- Purpose: turn 24 separate LEDs into one even glowing line round the black lens of a desktop robot's face.
- Datum: centre of the lens, depths measured back from the flat of the face, in mm.
- Front shell: window 68.2 × 51.2 at the face, corners about R8, widening slightly inward; a seat faces backwards at depth 5.6. The face is flat in the middle, but rounds off at R13 from 29 either side of centre.
- Lens inside the ring: 64.9 × 47.9.
- Carrier behind: flat clamping face at depth 7. From there its body, 64.8 × 47.8, stands forward inside the ring to depth 1.9, narrowing slightly.
- LEDs: on a 67 × 50 rounded rectangle, shining forward from depth 8.2.
- No load except clamping; indoor use, touched by fingers.
- Quantity: 20,000 a year.

The ring has to carry light about 7 mm forward and show only a thin line. I mould it in a milky, diffusing polycarbonate, which spreads the separate LEDs into one glow.

The visible edge is 68 × 51 mm and 1.4 mm wide. It stands 0.15 mm proud and follows the shell's surface. That matters at the sides, where the ring reaches 34 mm from centre and the rounded face has dropped about 0.9 mm; a flat ring would stick out there.

At the back a 1.4 mm thick flange widens to 70.8 × 53.8 mm. It fills the space between seat and carrier, so the ring is trapped without glue or screws, and it takes in the light over the LEDs. Walls have 0.6° of draft. The mould parts behind the flange and is gated there, where neither mark shows.

The part in CadQuery (millimetres):

```python
"""Light ring. Its lit edge follows the shell.

x runs across, y back from the flat of the face, z up from the shell's foot. The lens' centre lies at x = 0, z = 68.5.
"""

import math
import cadquery as cq

WIDTH = 85
HEIGHT = 107
CORNER_R = 17
FRONT_R = 13
SEAM = 21
DRAFT, FINE_DRAFT = 1, 0.6
FACE_Z = 68.5
RING = (68, 51, 8)  # width, height, corner radius
RING_LINE, RING_PROUD = 1.4, 0.15
RING_SEAT, RING_BACK, RING_FLANGE = 5.6, 7, 1.4


def slope(angle):
    return math.tan(math.radians(angle))


def grown(outline, by):
    """A rounded rectangle's width, height and radius, offset outward."""
    w, h, r = outline
    return w + 2 * by, h + 2 * by, max(r + by, 0.5)


def facing(y, z=0, x=0):
    """The workplane at depth y that looks forward, with its origin at height z."""
    return cq.Workplane("XZ", origin=(x, y, z))


def rounded(outline):
    w, h, r = outline
    return cq.Sketch().rect(w, h).vertices().fillet(r)


def front_skin():
    """The front half's outer body back to the seam."""
    return (
        facing(SEAM, HEIGHT / 2)
        .placeSketch(rounded((WIDTH, HEIGHT, CORNER_R)))
        .extrude(SEAM, taper=DRAFT)
        .faces("<Y")
        .edges()
        .fillet(FRONT_R)
    )


skin = front_skin().translate((0, -RING_PROUD, 0))
flange = (
    facing(RING_BACK, FACE_Z)
    .placeSketch(rounded(grown(RING, RING_FLANGE)))
    .extrude(RING_BACK - RING_SEAT)
)
# takes in the light
opening = (
    facing(RING_BACK, FACE_Z)
    .placeSketch(rounded(grown(RING, -RING_LINE - RING_BACK * slope(FINE_DRAFT))))
    .extrude(RING_BACK + 1, taper=-FINE_DRAFT)
)
ring = (
    facing(RING_SEAT, FACE_Z)
    .placeSketch(rounded(grown(RING, RING_SEAT * slope(FINE_DRAFT))))
    .extrude(RING_SEAT + 1, taper=FINE_DRAFT)
    .intersect(skin)
    .union(flange)
    .cut(opening)
)

result = ring
```
